In a welding arm's elbow, a hollow strain wave reducer is driven by a belt from behind. This part closes the reducer's back and carries its input shaft. Depths are measured backward from the reducer's rear face.

- Reducer: 124.1 mm bore, eight M5 threads on a 144 mm circle, a 5 mm dowel at radius 72. Its turning output ends 2 mm in front of the rear face. An O-ring of 129 mm bore lies in that face.
- Elbow: a 160 mm bore, whose shoulder clamps this part 4 mm behind the reducer. Behind the shoulder the opening is 126 mm.
- Input shaft: runs in two ball bearings, 70 × 90 × 10 mm, between depths 6.5 and 26.5. The pulley starts at 27.
- Belt pull: about 100 N at peak, plus tension. Speed: 3,750 rpm.
- The housing warms by up to 40 °C.
- Volume: 500 a year.

Both bearings must stay centred on the reducer and keep their grip when warm. The seat is 0.02 mm under the bearings' 90 mm. An aluminium housing would outgrow steel rings by 90 × 11 × 10⁻⁶ × 40 = 0.04 mm and let them creep, so I use C45 steel, turned from tube.

The 4 mm flange fills the gap between reducer and elbow. It is 159.6 mm across and has eight 5.5 mm holes and a reamed dowel hole. Its flat front closes on the O-ring.

A 124.06 mm spigot centres the part. It is only 1.5 mm long, which keeps it 0.5 mm from the turning output.

Behind the flange, a hub 104 mm across passes the 126 mm opening and leaves a 7 mm wall round the bearings. It ends flush with them, 0.5 mm short of the pulley. A shoulder with an 84 mm bore stops the inner bearing.

The model, in FreeCAD:

```python
"""J4 bearing housing. Z runs backward from the reducer's output face; the rear face, from which the brief's depths are measured, is at Z = 42."""

import math
import FreeCAD as App
import Part
from FreeCAD import Vector

GRIP = 0.02
J4_SEAT = 190
J4_FACE = 236
J4_BELT_X = 157
J4_HOUSING_FLANGE = 4
SHIM = 0.5
BELT_W = 9
BELT_PLAY = 0.4
PULLEY_FLANGE = 0.8
CLEARANCE = {3: 3.4, 4: 4.5, 5: 5.5, 6: 6.6, 8: 9, 10: 11, 12: 13.5, 16: 17.5}


def sin(a):
    return math.sin(math.radians(a))


def cos(a):
    return math.cos(math.radians(a))


def polar(r, a, about=(0, 0)):
    return about[0] + r * cos(a), about[1] + r * sin(a)


def ring(pcd, count, start=0, about=(0, 0)):
    return [polar(pcd / 2, start + 360 * k / count, about) for k in range(count)]


def half_section(points):
    """The section (radius, z[, chamfer]) of a round piece, for a revolve about Z."""
    path = []
    for a, p, b in zip(points[-1:] + points, points, points[1:] + points[:1]):
        here = Vector(p[0], 0, p[1])
        if len(p) > 2:
            path += [here + (Vector(q[0], 0, q[1]) - here).normalize() * p[2] for q in (a, b)]
        else:
            path.append(here)
    return Part.Face(Part.makePolygon(path + path[:1]))


def holes(face, spots, d, depth):
    """Cutters for through holes into a face at the height given."""
    end = face - depth - 0.5
    return [Part.makeCylinder(d / 2, face + 0.2 - end, Vector(x, y, end)) for x, y in spots]


def cleared(face, spots, m, depth):
    return holes(face, spots, CLEARANCE[m], depth)


J4_CASE_DOWEL = [polar(72, 180)]
J4_CASE_D = 160
J4_OUTPUT_D = 124
J4_HUB = 70
J4_CASE = ring(144, 8, 22.5)
J4_BEARING = (J4_HUB, 90, 10)
J4_CASE_END = J4_FACE - J4_SEAT - J4_HOUSING_FLANGE
J4_BEARINGS_END = J4_FACE - J4_BELT_X - BELT_W - BELT_PLAY / 2 - PULLEY_FLANGE - SHIM
J4_BEARINGS_AT = [J4_BEARINGS_END - k * J4_BEARING[2] for k in (2, 1)]
J4_SPIGOT_R, J4_FLANGE_R = J4_OUTPUT_D / 2 + 0.03, J4_CASE_D / 2 - 0.2
J4_SEAT_R = (J4_BEARING[1] - GRIP) / 2  # N7
J4_HOUSING = [(42, J4_CASE_END - 1.5), (J4_SPIGOT_R, J4_CASE_END - 1.5, 0.5), (J4_SPIGOT_R, J4_CASE_END), (J4_FLANGE_R, J4_CASE_END), (J4_FLANGE_R, J4_FACE - J4_SEAT, 0.5), (52, J4_FACE - J4_SEAT),
              (52, J4_BEARINGS_END, 0.5), (J4_SEAT_R, J4_BEARINGS_END, 0.5), (J4_SEAT_R, J4_BEARINGS_AT[0]), (42, J4_BEARINGS_AT[0])]
J4_HOUSING_CUTS = {
    "screw holes": cleared(J4_FACE - J4_SEAT, J4_CASE, 5, J4_HOUSING_FLANGE),
    "dowel hole": holes(J4_FACE - J4_SEAT, J4_CASE_DOWEL, 5, J4_HOUSING_FLANGE),
}

housing = half_section(J4_HOUSING).revolve(Vector(0, 0, 0), Vector(0, 0, 1), 360)
housing = housing.cut([cutter for cutters in J4_HOUSING_CUTS.values() for cutter in cutters])

result = housing
Part.show(result)
```
